- Task: carry the starboard side of a tilting camera drum, and the ring that measures its angle.
- Datum: the drum's middle plane, on the tilt axis; distances run to starboard.
- Drum wall: from 40 to 42, with a 13.2 mm hole and three 3.4 mm holes on a 26 mm circle, worked from inside.
- Bearing: 17 x 26 x 5, from 47.5 to 52.5, fixed in the fork's arm. It alone locates the drum sideways. A retainer with a 23 mm hole lies before it, from 46.5.
- Spacer: bore 17.1, from 52.5 to 58.
- Encoder ring: bore 15, from 58 to 60.5. Its air gap is only 0.3.
- Leads in a sleeve of 8.9 mm pass through the middle.
- The drum weighs about 0.5 kg: 20 N across this pivot at launch, and up to 34 N along it at a landing with the head rolled over.
- 150 a year.

The 0.3 mm air gap rules this part. The bearing's inner ring sits against a shoulder at 47.5 mm, and the spacer alone then sets the encoder ring's place. To make sure of that, the 17 mm journal ends at 57.5 mm, half a millimetre short of the ring, which can't touch the step.

Journal and shoulders are turned in one chucking, so they run true to each other. Aluminium 6061-T6 is ample for 34 N and keeps the drum light.

At the drum, a 13 mm pilot centres the pivot in the wall. A flange 33 mm across and 3 mm thick spreads the load over the plastic and has three M3 threads right through it, as the screws come from inside. Between flange and bearing the pivot is 19.5 mm across. That is enough to back the inner ring, and it passes the retainer's 23 mm hole freely. A 9 mm bore takes the leads' sleeve.

CAD program (FreeCAD, mm):

```python
"""Encoder pivot."""

import math
import FreeCAD as App
import Part
from FreeCAD import Vector

SEAM = 0.5  # by which the journal ends short of the encoder ring
TILT_BEARING = (17, 26, 5)
WIRE_BORE = 9
ARM_X = 47.5
FORK_ARM_T = 6
ENCODER_BORE = 15
ENCODER_H = 3.6
RING_T = 2.5
RING_AT = ENCODER_H + 0.9  # the magnet ring above the read head's feet
DRUM_HALF = 42
DRUM_SIDE = 2
PIVOT_SCREW_R = 13
PIVOT_FLANGE = 3
FLANGE_D = 33


def sin(angle):
    return math.sin(math.radians(angle))


def cos(angle):
    return math.cos(math.radians(angle))


def ring(radius, count=4, start=45):
    return [(radius * cos(start + k * 360 / count), radius * sin(start + k * 360 / count)) for k in range(count)]


def broken(steps):
    """A turned contour of (diameter, z) or (diameter, z, chamfer) as plain points; its ends lie on end faces."""
    points = []
    for k, (d, z, *edge) in enumerate(steps):
        here = Vector(d / 2, 0, z)
        if not edge:
            points.append(here)
            continue
        for j in (k - 1, k + 1):
            way = Vector(steps[j][0] / 2, 0, steps[j][1]) - here if 0 <= j < len(steps) else Vector(-edge[0], 0, 0)
            points.append(here + way * (abs(edge[0]) / way.Length))
    return points


def turned(outside, inside):
    """A round piece about z. Both contours run from low z to high; a chamfer at a bore's mouth is negative."""
    points = broken(outside) + broken(inside)[::-1]
    profile = Part.Face(Part.makePolygon(points + [points[0]]))
    return profile.revolve(Vector(0, 0, 0), Vector(0, 0, 1), 360)


ARM_OUT = ARM_X + FORK_ARM_T
PIVOT_PILOT, PIVOT_SCREWS = 13, ring(PIVOT_SCREW_R, 3, 0)
TILT_RING_AT = ARM_OUT + RING_AT


def pivot_contours(shoulder, beyond):
    """A pivot: pilot in the drum, flange, shoulder for the bearing, journal, and what lies beyond."""
    start = DRUM_HALF - DRUM_SIDE
    outside = [(PIVOT_PILOT, start, 0.3), (PIVOT_PILOT, DRUM_HALF), (FLANGE_D, DRUM_HALF, 0.3), (FLANGE_D, DRUM_HALF + PIVOT_FLANGE, 0.3), (19.5, DRUM_HALF + PIVOT_FLANGE), (19.5, shoulder), (TILT_BEARING[0], shoulder), *beyond]
    return outside, [(WIRE_BORE, start, -0.3), (WIRE_BORE, beyond[-1][1], -0.3)]


ENCODER_PIVOT = pivot_contours(ARM_X, [(TILT_BEARING[0], TILT_RING_AT - SEAM, 0.3), (ENCODER_BORE - 0.03, TILT_RING_AT - SEAM), (ENCODER_BORE - 0.03, TILT_RING_AT + RING_T, 0.3)])

shaft = turned(*ENCODER_PIVOT)
for x, y in PIVOT_SCREWS:
    shaft = shaft.cut(Part.makeCylinder(1.5, PIVOT_FLANGE, Vector(x, y, DRUM_HALF)))

result = shaft
Part.show(result)
```
